Inside the tower of a patrol robot stands a welded aluminium frame with the computers and the camera mast. It needs two feet, one under each pair of posts, so 80 a year.

All positions are across the robot, from its middle. Two posts of 20 x 20 x 2 tube are welded on top at ±105, closed at their upper ends. The foot lies on a 3 mm cover plate over an open chassis; the only firm support is the chassis flanges, from 210 to 238 each side, with M6 nuts at ±221. Sheet posts under the outer deck also stand on the foot, from 160 to 264 each side and 28 wide. Their M6 nuts, at ±252, are screwed from below, outside the chassis.

When someone leans on the mast from front or rear, both posts push down or pull up together, by 310 N each. Their share of the weight adds 35 N each.

This is a beam on two flanges, loaded between them. Each post acts 116 inside its screw, so the bending is 345 x 116 = 40 N m. I use a flat bar shape, 530 x 44 x 10, laser-cut from 6061 so that it welds to the posts. At the holes under the posts, (44 - 6.6) x 10² / 6 = 623 mm³ gives 64 MPa. Beside a weld this alloy keeps roughly 110. A 6 mm plate would see nearly 180, and yield.

The length just covers the deck's posts, which end at 264. The width leaves 12 beside each tube for the weld.

Six 6.6 holes lie in one row. The pairs at ±221 and ±252 take the M6 screws. Those at ±105 open into the tubes, which would otherwise be sealed, and let hot gas out during welding. The holes are drilled after cutting.

CAD program (OpenSCAD, mm):

```openscad
// Frame foot.

$fn = 96;

function pair(half, middle = 0) = [middle - half, middle + half];

CLEAR_6 = 6.6;
FLANGE_SCREW_X = 221;
POST_X = 105;
FOOT_SIZE = [530, 44, 10];
FOOT_CORNER = 4;
DECK_POST_X = 212;
DECK_POST_SCREW = 40;
eps = 0.01;

module holes(d, start, end, spots = [[0, 0]]) {
    for (spot = spots)
        translate([spot[0], spot[1], start - eps])
            cylinder(d = d, h = end - start + 2 * eps);
}

// Rounded rectangle
module pad(size, corner, start, end) {
    translate([0, 0, start])
        linear_extrude(end - start)
            offset(r = corner)
                offset(delta = -corner)
                    square(size, center = true);
}

FOOT_HOLES = [
    for (half = [DECK_POST_X + DECK_POST_SCREW, FLANGE_SCREW_X, POST_X])  // the inner two vent the posts
        for (x = pair(half))
            [x, 0]
];

module foot() {
    difference() {
        pad([FOOT_SIZE[0], FOOT_SIZE[1]], FOOT_CORNER, 0, FOOT_SIZE[2]);
        holes(CLEAR_6, 0, FOOT_SIZE[2], FOOT_HOLES);
    }
}

foot();
```
